The camera head of a greenhouse robot is cooled by air that drifts through two long slots in its sheet-metal panel. Behind each slot sits one of these parts.

What it has to do:
- let warm air out and fresh air in, with no fan to help;
- keep out whitefly, leaf dust and most of the spray (whatever passes drains away below);
- cover a slot 935 mm long and 18 mm wide, with 2 mm corner radii, from the inside;
- hold to the flat painted aluminium round the slot, which is 75 mm wide in all, with the slot near its middle;
- stay put when the panel is taken off, and be cheap to replace.

It carries no load but its own weight. 100 are needed a year.

With no fan, the filter has to stay open and thin, so I use a 3 mm sheet of open-cell foam. It must be ordered with about 60 pores per inch: its cells are then some 0.4 mm across and lie about seven deep, which stops a whitefly 1 mm long. Coarse filter foam with 20 per inch has cells of 1.3 mm and could let it through. The whole slot, 935 × 18 mm or about 168 cm², is left free for the air; a frame or grille would take some of that away.

The strip is 951 × 34 mm. That overlaps the slot by 8 mm all round, which is the land for the glue, and still lies well inside the 75 mm flat. The foam is soft and is held along its whole rim, so it needs no holes, clips or screws, and nothing shows outside but the slot.

The corners are rounded to 3 mm so that they don't start to peel. The strip is cut flat from sheet, which needs no tool. When it clogs, it is pulled off and a new one is glued on.

The model, in CadQuery:

```python
"""Vent filter."""

import cadquery as cq

VENT_Z = (1580, 2515)
VENT_W = 18

result = (
    cq.Workplane("XY")
    .rect(VENT_Z[1] - VENT_Z[0] + 16, VENT_W + 16)
    .extrude(3)
    .edges("|Z")
    .fillet(3)
)
```
